A robot floor track rests on long beams, and this is the left-hand beam of one track section. It fits between two welded end plates 4,587 mm apart; y counts from the outer one. Feet carry it at y = 710, 1,845, 2,980 and 4,115. A guide rail runs along the top, over the outer face, and one guide block can press down with 29 kN as far out as 365 mm beyond the first foot. When a carriage runs into its end buffers, they push the outer plate away from each beam with up to 18 kN at 373 mm and 31 kN at 215 mm above the beam's mid-height. The guide block is at its farthest out at that moment, so both loads can come together. Two cable connectors sit on the outer face at mid-height, with M5 screws on 176 x 36 mm about y = 3,790 and 126 x 36 mm about y = 4,360. Their cables cross to the inside through snap-in bushes for 25 mm holes, at 3,739, 3,773, 3,807, 3,841, 4,335 and 4,385. An M6 earth screw goes on the inner face at 4,240. There is room for 180 mm height and 100 mm width. We need 200 a year.

The end buffers and the rail load together decide the section. At 29 kN and 365 mm overhang the rail's moment is 10.6 kN m. A rectangular tube 160 x 80 x 8 has a section modulus of about 130 cm³, so it sees 82 MPa. The buffers bring 18 x 0.373 + 31 x 0.215 = 13.4 kN m, or 103 MPa, and their pull of 49 kN on 34 cm² adds 14 MPa. That makes 117 MPa. Both loads stretch the tube's top at the first foot and can come together, so there it sees 82 + 117 = 199 MPa. S235 yields at 235 and still carries that, with 15% in hand. A closed tube also resists the twist from a rail that stands over one wall, and that wall takes the load straight down.

The tube is sawn to 4,587 mm from stock. The six 25 mm cable holes go through both walls at mid-height, where bending stress is lowest. The 8 mm wall is thick enough to tap, so the connectors' eight M5 threads go directly into the outer wall and the M6 earth thread into the inner one, without nuts inside a closed tube. All holes are drilled after the section is welded, so that weld shrinkage doesn't move them.

The model, in FreeCAD:

```python
"""Left tube."""

import FreeCAD as App
import Part
from FreeCAD import Vector

FACING = 2  # milled off the inner end plate after welding
END_T = 15
BAY = 515
PANEL_L = 3 * BAY
SECTION_L = 3 * PANEL_L
MIDDLE = END_T + SECTION_L
TUBE_W = 80
TUBE_H = 160
TUBE_WALL = 8
TUBE_R = 16
FLANGE_T = 25
TUBE_Y = END_T + FLANGE_T
SPLICE_T = 25 - FACING
TUBE_L = MIDDLE - SPLICE_T - TUBE_Y
ENTRY_Y = 4400
ENTRY_GAP = 50
ENTRY_D = 25
BEAM_EARTH_Y = ENTRY_Y - 120
INLET_GRID = (126, 36)
HARNESS_Y = 3830
HARNESS_PITCH = 34
HARNESS_GRID = (176, 36)
HARNESS_ROW = [(k - 1.5) * HARNESS_PITCH for k in range(4)]


def grid(across, along, x=0, y=0):
    """The four corners of a hole pattern about (x, y)."""
    return [(x + i * across / 2, y + k * along / 2) for i in (-1, 1) for k in (-1, 1)]


TUBE_ENTRIES = [(y - TUBE_Y, 0) for y in (ENTRY_Y - ENTRY_GAP / 2, ENTRY_Y + ENTRY_GAP / 2, *(HARNESS_Y + y for y in HARNESS_ROW))]
TUBE_EARTH = (BEAM_EARTH_Y - TUBE_Y, 0)
TUBE_INLET_HOLES = grid(*INLET_GRID, ENTRY_Y - TUBE_Y) + grid(*HARNESS_GRID, HARNESS_Y - TUBE_Y)


def rounded_bar(width, height, radius):
    """A bar along y, as long as the tube, with its four long edges rounded."""
    bar = Part.makeBox(width, TUBE_L, height, Vector(-width / 2, 0, -height / 2))
    return bar.makeFillet(radius, [e for e in bar.Edges if e.BoundBox.YLength > TUBE_L / 2])


def beam_tube(side, size, spots):
    """A tube from the outer end plate, at y = 0, to the inner one, with tapped holes in its outer wall."""
    tube = rounded_bar(TUBE_W, TUBE_H, TUBE_R)
    tube = tube.cut(rounded_bar(TUBE_W - 2 * TUBE_WALL, TUBE_H - 2 * TUBE_WALL, TUBE_R - TUBE_WALL))
    return tube.cut([Part.makeCylinder(size / 2, TUBE_W, Vector(0, y, z), Vector(side, 0, 0)) for y, z in spots])


part = beam_tube(-1, 5, TUBE_INLET_HOLES)
holes = [Part.makeCylinder(ENTRY_D / 2, 2 * TUBE_W, Vector(-TUBE_W, y, z), Vector(1, 0, 0)) for y, z in TUBE_ENTRIES]
holes.append(Part.makeCylinder(6 / 2, 2 * TUBE_WALL, Vector(TUBE_W / 2, *TUBE_EARTH), Vector(-1, 0, 0)))

result = part.cut(holes)
Part.show(result)
```
